Beneath the beam of a coin-cell press hangs a holder that centres the sealing cup over the ram and carries up to 34 kN from it without yielding. Down from the beam's underside, the cup's 27 mm shank and a core stop 20.8 mm across both bear upwards at 14 mm, an M4 screw grips the shank at 20 mm, and a 41.4 mm sleeve round the cup slides 4 mm against a 40.5 mm spring that bears at 24 mm; the lower die's rim rises to 56.5 mm. The aluminium beam offers a 23.5 mm bore, 2.5 mm deep, and an M10 screw that reaches down 13.2 mm, and running this screw further in, with the die off the beam, must push out a stuck cell. It meets electrolyte; 300 a year.

Nearly everything here is round and on one axis, so the holder is turned from 304 bar and passivated against the electrolyte. It need not be hard: even if the cup's 183 mm² took it all, 34,000 / 183 = 186 MPa, under the 205 or so at which 304 yields.

A 23.46 mm pilot, 2 mm long, centres it in the beam. The foot is 60 mm across and spreads the thrust over about 2,300 mm² of aluminium, or 15 MPa.

Between seat and beam stand 14 mm of solid steel, tapped M10 right through. In use the screw ends 0.8 mm short of the seat and touches nothing. Because the thread is open below, the same screw can be run in against the core stop to free a cell.

Under the seat, a 27 mm bore locates the cup, then a 41.5 mm bore houses spring and sleeve. The wall round them is only 2.25 mm, since it carries no pressing force. The body ends at 55 mm, 1.5 mm clear of the lower die.

The part in build123d (millimetres):

```python
"""Upper holder. Its pilot centres it in the beam, on the ram's axis.

z = 0 is its lower end and z points up, so the beam's underside lies at z = 55. BEAM_TOP and the heights worked from it are the whole press's.
"""

from build123d import *

RUN = 0.04  # running or locating clearance, taken off the shaft
HONE = 0.2
BREAK = 0.3
EDGE = 0.5
BEVEL = 1
COLUMN_D = 23.5
BEAM_TOP = 290
BEAM_T = 22
BEAM_Z = BEAM_TOP - BEAM_T
DIE_PILOT_D = COLUMN_D
DIE_PILOT_L = 2
DIE_SCREW = 10
FOOT_D = 60
BODY_D = 46
UPPER_H, UPPER_BODY_H, UPPER_CONE_H = 55, 38, 45
GUIDE_D, GUIDE_PROUD = 41.5, 4
GUIDE_H, GUIDE_LIP, GUIDE_ROOM = 21, 3, 31  # the sleeve's height and lip, and the depth of the bore that houses it
CUP_HEAD_H, CUP_SHANK_D, CUP_H = 13, 27, 40  # the cup's head, shank and whole height
CUP_SCREW = 4
CUP_SCREW_Z = 34
UPPER_Z = BEAM_Z - UPPER_H
GUIDE_Z = UPPER_Z - GUIDE_PROUD
CUP_Z = GUIDE_Z + GUIDE_H - GUIDE_LIP - CUP_HEAD_H
UP = (0, 0, 1)
FRONT = (0, -1, 0)


def outline(points, at=(0, 0, 0), way=UP):
    corners = [Vector(p[0] / 2, p[1]) for p in points]
    path = []
    for k, (point, corner) in enumerate(zip(points, corners)):
        beside = corners[k - 1], corners[(k + 1) % len(corners)]
        path += [corner + (other - corner).normalized() * point[2] for other in beside] if len(point) > 2 else [corner]
    frame = Plane(origin=at, z_dir=way)
    with BuildSketch(Plane(origin=at, x_dir=frame.x_dir, z_dir=-frame.y_dir)) as half:
        Polygon(*path, align=None)
    return half.sketch


def step(d, start, end):
    return [(d, start), (d, end)]


def bore(at, way, points):
    """Cuts a hole of that outline, (diameter, depth), into the part being built."""
    closed = [(0, points[0][1]), *points] + ([(0, points[-1][1])] if points[-1][0] else [])
    revolve(outline(closed, at, way), Axis(at, way), mode=Mode.SUBTRACT)


seat, screw, pilot, top = CUP_Z + CUP_H - UPPER_Z, CUP_Z + CUP_SCREW_Z - UPPER_Z, DIE_PILOT_D - RUN, UPPER_H + DIE_PILOT_L
with BuildPart() as holder:
    revolve(outline([(GUIDE_D, 0, HONE), (BODY_D, 0, BEVEL), (BODY_D, UPPER_BODY_H), (FOOT_D, UPPER_CONE_H), (FOOT_D, UPPER_H, EDGE),
                     (pilot, UPPER_H), (pilot, top, BREAK), (DIE_SCREW, top, EDGE), (DIE_SCREW, seat), (CUP_SHANK_D, seat), (CUP_SHANK_D, GUIDE_ROOM, EDGE), (GUIDE_D, GUIDE_ROOM)]), Axis.Z)
    bore((0, BODY_D / 2, screw), FRONT, step(CUP_SCREW, 0, BODY_D / 2))

result = holder.part
```
